On each side of a 400 V breaker an earthed steel cheek stands 0.8 mm away, and this part has to insulate the two and close a slot in the breaker's side. The cheek's foot screws sit in slots, so it can be set 0.75 mm nearer or farther. Taking heights from the breaker's middle and depths from the base plate, the cheek reaches ±34 mm up to a depth of 46 mm and narrows to ±17 mm at 67 mm, with an arch ±22 mm wide cut out up to 24 mm; a 3 mm axle crosses at a depth of 62 mm, 12 mm below the middle, and floats 0.35 mm either way in depth. The slot lies near the middle at depths of 49 to 55 mm, and the 2 mm insulating bar that moves in it must not slide out endways. Each switch has two breakers, which makes 80,000 pieces a year, used on left and right sides alike.

A flat gap of 0.8 mm calls for sheet, so the liner is die cut from 0.8 mm vulcanised fibre with an adhesive back. It needs no mould and no screws, and it fills the gap. The adhesive adds up to 0.1 mm, and the cheek is set that much farther out in its slots.

Its outline follows the cheek, 68 mm wide and up to a depth of 67 mm, but it runs straight across the arch, so the breaker's side is also covered where the steel is cut away. It starts at a depth of 8 mm.

There is no opening at the slot. The sheet closes it and is also the end stop of the sliding bar.

The axle hole is 4 mm. A 3 mm axle that floats 0.35 mm either way sweeps 3.7 mm, so it never bears on the fibre. A second hole lies 12 mm on the other side of the middle. Turned round, the same piece therefore fits the opposite cheek, and one cutting die makes all 80,000.

The model, in build123d:

```python
"""Cheek liner. Insulates the earthed cheek from the breaker, and shuts the slot of its trip bar."""

from math import radians, sin, tan
from build123d import *

CUT = Mode.SUBTRACT
FIBRE_T = 0.8  # thickness of the sheet, without its adhesive
RAIL_H = 7.5
AXLE = (-12, 54.5)
AXLE_DEPTH = RAIL_H + AXLE[1]
CHEEK_FOOT = 28
CHEEK_FOOT_W = 12
CHEEK_HALF = CHEEK_FOOT + CHEEK_FOOT_W / 2
CHEEK_SHOULDER = 46
CHEEK_CROWN = (17, AXLE_DEPTH + 5)
CHEEK_HOLES = [(s * AXLE[0], AXLE_DEPTH) for s in (-1, 1)]


def across(x):
    """Sketch in Y and Z, looking along X."""
    return Plane.YZ.offset(x)


def outline(points, on=Plane.XY, r=0):
    """A closed outline through (x, y) or (x, y, corner radius)."""
    spots = [Vector(p[0], p[1]) for p in points]
    if sum(a.cross(b).Z for a, b in zip(spots, spots[1:] + spots[:1])) < 0:
        return outline(points[::-1], on, r)
    corners = []
    for k, spot in enumerate(spots):
        radius = points[k][2] if len(points[k]) > 2 else r
        back, ahead = (spots[k - 1] - spot).normalized(), (spots[(k + 1) % len(spots)] - spot).normalized()
        if radius:
            half = radians(back.get_angle(ahead)) / 2
            crown = spot + (back + ahead).normalized() * (radius / sin(half) - radius)
            corners.append((spot + back * radius / tan(half), crown, spot + ahead * radius / tan(half)))
        else:
            corners.append((spot,))
    with BuildSketch(on) as sketch:
        with BuildLine():
            for last, corner in zip(corners[-1:] + corners, corners):
                if (corner[0] - last[-1]).length > 1e-5:
                    Line(last[-1], corner[0])
                if len(corner) > 1:
                    ThreePointArc(*corner)
        make_face()
    return sketch.sketch


def discs(d, spots=((0, 0),), on=Plane.XY):
    with BuildSketch(on) as sketch:
        with Locations(*spots):
            Circle(d / 2)
    return sketch.sketch


def mirrored(points):
    """A whole outline from its right half."""
    return points + [(-p[0], *p[1:]) for p in points[::-1] if p[0]]


rear, corner, hole = RAIL_H + 0.5, 3, 4
with BuildPart() as part:
    extrude(outline(mirrored([(CHEEK_HALF, rear, 1), (CHEEK_HALF, CHEEK_SHOULDER, corner), (*CHEEK_CROWN, corner)]), across(0)), -FIBRE_T)
    extrude(discs(hole, CHEEK_HOLES, across(0)), -FIBRE_T, mode=CUT)

result = part.part
```
